Each rotor pod of a toy drone gets a bright, metallic-looking trim ring on its flat top, which is 16.5 mm across. Taking that top as z 0 and the rotor axis as centre, a fixed bearing tube 5 mm across rises through the trim to z 2.0, and above it turns the propeller, whose screw heads sweep round at z 2.7 between radii of 4.5 and 7.1 mm. The trim carries no load, must stay on through knocks and dry outdoor use, and is needed 400,000 times a year.

The look asks for chrome, and ABS takes plating well, so the cap is moulded in ABS, plated and glued down.

It is a ring 16 mm across, which leaves a narrow edge of the pod showing. A foot between radii of 7 and 8 mm rests on the pod and takes the glue. The 5.2 mm bore centres the cap on the bearing tube.

The screw heads set the profile. The cap is highest, 2.4 mm, close round the tube, inside their path. From there it falls to a groove at 1.5 and ends in a rim at 1.8, so the rim stays 0.9 mm below the heads. The underside follows the top and keeps the wall between about 0.9 and 1.3 mm, which limits the sink marks that chrome would show. Every face draws along the axis, so the mould needs no slide.

The model, in FreeCAD:

```python
"""Pod cap."""

import math
import FreeCAD as App
import Part
from FreeCAD import Vector

ARM_H = 10.4
TUBE_D = 5
CAP_D = 16
CAP_TOP = 12.9


def outline(corners):
    """The closed line through rounded corners, in the XZ plane."""
    points = [Vector(c[0], 0, c[1]) for c in corners]
    bends = []
    for before, here, after, corner in zip(points[-1:] + points, points, points[1:] + points[:1], corners):
        a, b = (here - before).normalize(), (after - here).normalize()
        turn = a.getAngle(b)
        inward = (b - a).normalize()
        r = corner[2] if len(corner) > 2 else 0
        run = r * math.tan(turn / 2)
        bends.append((here - a * run, here + inward * (r * (1 / math.cos(turn / 2) - 1)), here + b * run))
    edges = []
    for bend, following in zip(bends, bends[1:] + bends[:1]):
        if (bend[0] - bend[2]).Length > 1e-6:
            edges.append(Part.Arc(*bend).toShape())
        if (bend[2] - following[0]).Length > 1e-6:
            edges.append(Part.LineSegment(bend[2], following[0]).toShape())
    return Part.Wire(edges)


bore, rise = TUBE_D / 2 + 0.1, CAP_TOP - ARM_H
profile = Part.Face(outline([
    (CAP_D / 2, 0),
    (CAP_D / 2 - 0.1, 1.8, 1.1),
    (6.1, 1.8, 0.5),
    (5.7, 1.45, 0.3),
    (3.6, rise - 0.1, 1),
    (bore, rise - 0.1),
    (bore, rise - 1.05),
    (3.4, rise - 1.05),
    (5.6, 0.5),
    (6.9, 0.5),
    (7, 0),
]))
cap = Part.makeSolid(profile.revolve(Vector(0, 0, 0), Vector(0, 0, 1), 360))

result = cap
Part.show(result)
```
